A welding carriage is shown on a curved piece of its track, and this part is the foot under it all. It stands on a bench.

1. Carry two upright steel plates, each 10 mm thick and 52 mm long, standing parallel to each other, with their middles 144.5 mm either side of the centre. They are welded on.
2. Bear 21 kg from above. Of this, 17.6 kg moves sideways until its centre is 154 mm from the middle, in the direction from plate to plate. Nothing may tip.
3. The torches hang as low as 20 mm below the plates' feet. Keep them at least 80 mm above the bench.
4. Indoor use, with knocks and scratches.
5. 200 a year.

The load wants a wide foot and a level rim, and a short length of pipe gives both with one saw cut at each end. It needs no tooling, which suits 200 a year. I take mild steel, which welds to the plates without preparation.

The diameter is 299 mm, so the 8 mm wall runs under both plates along their whole length. The height is 120 mm: less the 20 mm that the torches hang down, this leaves 100 mm above the bench.

The ring weighs π x 291 x 8 x 120 mm³ x 7.85 g/cm³ = 6.9 kg. With the load at 154 mm, the moving part is only 4.5 mm outside the ring's edge, and the ring's own weight acts 149.5 mm inside it, so it stays down.

The edges are broken on the lathe, and the ring is painted after welding.

The model, in build123d:

```python
"""Stand ring."""

from build123d import *

Z = Vector(0, 0, 1)
CUT = Mode.SUBTRACT
RING_D, RING_WALL, RING_H = 299, 8, 120


def facing(at, way):
    return Location(Plane(Vector(at), z_dir=way))


def rod(points, way, d, length, mode=Mode.ADD, skip=0):
    with Locations(*[facing(Vector(p) + way * skip, way) for p in points]):
        Cylinder(d / 2, length, align=(Align.CENTER, Align.CENTER, Align.MIN), mode=mode)


def drilled(points, way, d, depth):
    rod(points, way, d, depth, CUT)


ORIGIN = [(0, 0, 0)]

with BuildPart() as part:
    rod(ORIGIN, Z, RING_D, RING_H)
    drilled(ORIGIN, Z, RING_D - 2 * RING_WALL, RING_H)

result = part.part
```
